We need the rear wall of a band saw's lower wheel housing. Positions (x, z): right from the stand's middle, up from the floor.

It spans x -160 (column) to 247 (side wall) and z 523 (base) to the deck: 943 up to x 93, then falling at 45 degrees to 906.

It locates the lower axle's 36 mm boss (25, 752); a 13 kg motor, spigot 80, four M6 on a 100 mm circle (-62, 610); an idler's 8 mm shoulder, sliding x -107 to -63 at z 695; a dust port, 94 mm inside, screws 59 mm either side (140, 595); the table support, M8 at x 145.25 and 181.25, z 861 and 885, through a 10 mm bar welded inside that takes the table's overhang; a 12 mm guide stem (211, 876); and a table stop, M6 (-41.75, 915).

The blade lifts the boss with 1,764 N; a tube behind takes the bending. Sawdust inside; 1,500 a year.

Nearly everything in the lower drive is placed by this wall, so it is one flat plate of 3 mm S235 with every hole cut by the laser in the same run. The distance from motor to axle, 166.5 mm, then depends mainly on the laser and little on welding. The plate is welded into the frame and powder-coated.

The motor centres itself by its spigot in an 80.5 mm hole. The boss passes through 36.2 mm, which leaves it 0.2 mm for welding in line. The idler's slot is 8.5 mm wide and gives its 8 mm shoulder 44 mm of travel. The port's hole is 94 mm like the port itself, so the wall's edge stays out of the flow.

The top edge follows the deck and its step. In its own plane the wall is strong: at the motor's hole 331 mm of height remain, and 1,764 N over 331 x 3 mm is 1.8 MPa in shear.

The part in build123d (millimetres):

```python
"""Lower back."""

from math import cos, radians, sin, tan
from build123d import *

CUT = Mode.SUBTRACT
CLEAR = {4: 4.5, 5: 5.5, 6: 6.6, 8: 9, 10: 11, 12: 13}  # clearance holes
STAND_H = 498
BASE_H = 25
BASE_TOP = STAND_H + BASE_H
BACK_IN = -17
BACK_OUT = -14
COLUMN_X = -160
SIDE_X = 247
DECK_Z, STEP_Z, STEP_X = 943, 906, 130
WHEEL_D = 350
TYRE_T = 3
WHEEL_X = 25
LOWER_Z = 752
TYRE_R = WHEEL_D / 2 + TYRE_T
BLADE_T = 0.5
BLADE_X = WHEEL_X + TYRE_R + BLADE_T / 2
BOSS_HOLE = 36.2
MOTOR_X = -62
MOTOR_Z = 610
MOTOR_PCD = 100
IDLER_X = -76
IDLER_Z = 678
IDLER_RANGE = (-31, 13)  # the idler's travel from IDLER_X: to the right it tightens the drive belt, to the left it slackens it
CARRIER_GUIDE_Z = IDLER_Z + 17
CARRIER_SLOT = 8.5
PORT_X = 140
PORT_Z = 595
PORT_D = 100
PORT_SCREW_X = 59
POST_X = 195.5
GUIDE_ZS = (1097, 923)
STEM_Z = 47
STEM_X = POST_X - BLADE_X
GUIDE_STEM_D = 12
TABLE_Z = 1003
SUPPORT_SCREWS = [(x, z) for x in (-58, -22) for z in (-118, -142)]
STOP_X = -245
STOP_TOP = 950
STOP_R = 35


def polar(r, angle, centre=(0, 0)):
    return (centre[0] + r * cos(radians(angle)), centre[1] + r * sin(radians(angle)))


def across(axis, a, b):
    """Sketch plane of a feature from a to b along an axis: x takes (y, z), y takes (x, z), z takes (x, y)."""
    if isinstance(axis, Plane):
        return axis.offset(a)
    return {"x": Plane.YZ.offset(a), "y": Plane.XZ.offset(-b), "z": Plane.XY.offset(a)}[axis]


def outline(plane, corners):
    """A closed sketch through corners (u, v) or (u, v, radius)."""
    points, ends = [Vector(c[0], c[1]) for c in corners], []
    with BuildSketch(plane, mode=Mode.PRIVATE) as sketch:
        with BuildLine():
            for k, (corner, p) in enumerate(zip(corners, points)):
                r = corner[2] if len(corner) > 2 else 0
                back, on = (points[k - 1] - p).normalized(), (points[(k + 1) % len(points)] - p).normalized()
                half = radians(back.get_angle(on)) / 2
                ends.append((p + back * (r / tan(half)), p + on * (r / tan(half))))
                if r:
                    ThreePointArc(ends[k][0], p + (back + on).normalized() * (r / sin(half) - r), ends[k][1])
            for k in range(len(ends)):
                if (ends[k - 1][1] - ends[k][0]).length > 1e-6:
                    Line(ends[k - 1][1], ends[k][0])
        make_face()
    return sketch.sketch


def prism(axis, corners, a, b, mode=Mode.ADD):
    plane = across(axis, a, b)
    extrude(outline(plane, corners), b - a, dir=plane.z_dir, mode=mode)


def circles(axis, places, d, a=0, b=0):
    with BuildSketch(across(axis, a, b)) as sketch:
        with Locations(*places):
            Circle(d / 2)
    return sketch.sketch


def rounds(axis, places, d, a, b, mode=Mode.ADD):
    extrude(circles(axis, places, d, a, b), b - a, mode=mode)


def drill(axis, places, d, a, b):
    rounds(axis, places, d, a, b, CUT)


def slotted(axis, p, q, w, a=0, b=0):
    with BuildSketch(across(axis, a, b)) as sketch:
        SlotCenterPoint(((p[0] + q[0]) / 2, (p[1] + q[1]) / 2), q, w)
    return sketch.sketch


def slot(axis, p, q, w, a, b):
    extrude(slotted(axis, p, q, w, a, b), b - a, mode=CUT)


MOTOR_BOLTS = [polar(MOTOR_PCD / 2, 45 + 90 * k, (MOTOR_X, MOTOR_Z)) for k in range(4)]


def deck_path():
    return [(SIDE_X, STEP_Z), (STEP_X, STEP_Z), (STEP_X - DECK_Z + STEP_Z, DECK_Z), (COLUMN_X, DECK_Z)]


with BuildPart() as p:
    prism("y", [(COLUMN_X, BASE_TOP), (SIDE_X, BASE_TOP), *deck_path()], BACK_IN, BACK_OUT)
    for places, d in (([(WHEEL_X, LOWER_Z)], BOSS_HOLE),
                      ([(MOTOR_X, MOTOR_Z)], 80.5),  # IEC 80 B14 spigot
                      ([(PORT_X, PORT_Z)], PORT_D - 6),
                      ([(BLADE_X - STEM_X, GUIDE_ZS[1] - STEM_Z)], CLEAR[GUIDE_STEM_D]),
                      ([(PORT_X + i * PORT_SCREW_X, PORT_Z) for i in (-1, 1)], CLEAR[4]),
                      ([*MOTOR_BOLTS, (BLADE_X + STOP_X, STOP_TOP - STOP_R)], CLEAR[6]),
                      ([(BLADE_X + x, TABLE_Z + z) for x, z in SUPPORT_SCREWS], CLEAR[8])):
        drill("y", places, d, BACK_IN, BACK_OUT)
    slot("y", *((IDLER_X + x, CARRIER_GUIDE_Z) for x in IDLER_RANGE), CARRIER_SLOT, BACK_IN, BACK_OUT)

result = p.part
```
